A robot cart's gearmotor and the housing of its wheel bearing are clamped to opposite faces of this bracket, which stands on the chassis floor in an opening 41 mm wide with a round top. The datum is on the floor, below the motor's axis, in the plane where the housing bears: the motor's axis is 26 mm up, with six M3 screws on a 31 mm circle, the first level with the axis, and a 12 mm boss round the output shaft 7 mm below it; M4 screws come up through the floor 13 mm to each side, 20 and 50 mm inboard, where nuts can't be held. Dropping off a sill, the wheel pushes up with 85 N, 36 mm outboard of the datum; four brackets a year are needed, for indoor use.

The wheel's push tries to lift the bracket off the floor, and the foot bends most at its first row of screws, 36 + 20 = 56 mm from the load. There the 40 mm width is reduced by two 5.4 mm holes for clinch nuts. In 2.5 mm S235 the stress is 85 x 56 / (29.2 x 2.5² / 6) = 157 MPa, against a yield of 235. Sheet of 2 mm would reach 244 MPa.

One laser-cut blank with a single bend gives both faces without welding. The upright ends in a half circle of 20 mm radius round the motor's axis, so it passes the opening with 0.5 mm on each side. The foot is 60 mm long, 10 mm past the second row of screws. The boss hole is 12.3 mm and the motor holes are 3.4 mm. The steel is blackened and oiled against rust.

The part in build123d (millimetres):

```python
"""Motor bracket."""

from math import cos, radians, sin
from build123d import *

M3_CLEAR = 3.4
THIN = 3
CLINCH_HOLE = 5.4  # self-clinching nut M4
BASE_TOP = 64
DRIVE_R = 86
SPIGOT_PLAY = 0.3
MOTOR_CIRCLE = 31
SHAFT_OFFSET = 7
BOSS_D = 12
BRACKET_T = 2.5
BRACKET_BEND = 2.5
BRACKET_W = 40
BRACKET_FOOT = 60
FOOT_HOLES = [(x, y) for x in (-13, 13) for y in (20, 50)]
MOTOR_Z = DRIVE_R + SHAFT_OFFSET
BED_TOP = BASE_TOP + THIN
MOTOR_RISE = MOTOR_Z - BED_TOP


def polar(radius, angle):
    return radius * cos(radians(angle)), radius * sin(radians(angle))


def bent_angle(width, foot, leg, thickness, radius):
    """Sheet bent square: the foot lies on z = 0 along +y, the leg stands on y = 0."""
    with BuildPart() as angle:
        with BuildSketch(Plane.YZ) as section:
            Polygon((0, 0), (foot, 0), (foot, thickness), (thickness, thickness), (thickness, leg), (0, leg), align=None)
            fillet(section.vertices().sort_by_distance((thickness, thickness, 0))[0], radius)
            fillet(section.vertices().sort_by_distance((0, 0, 0))[0], radius + thickness)
        extrude(amount=width / 2, both=True)
    return angle.part


MOTOR_HOLES = [polar(MOTOR_CIRCLE / 2, 60 * k) for k in range(6)]

with BuildPart() as bracket:
    add(bent_angle(BRACKET_W, BRACKET_FOOT, MOTOR_RISE, BRACKET_T, BRACKET_BEND))
    with BuildSketch(Plane.XZ), Locations((0, MOTOR_RISE)):
        Circle(BRACKET_W / 2)
    extrude(amount=-BRACKET_T)
    with BuildSketch(Plane.XZ), Locations((0, MOTOR_RISE)):
        with Locations(MOTOR_HOLES):
            Circle(M3_CLEAR / 2)
        with Locations((0, -SHAFT_OFFSET)):
            Circle((BOSS_D + SPIGOT_PLAY) / 2)
    extrude(amount=-BRACKET_T, mode=Mode.SUBTRACT)
    with Locations(FOOT_HOLES):
        Hole(CLINCH_HOLE / 2, BRACKET_T)

result = bracket.part
```
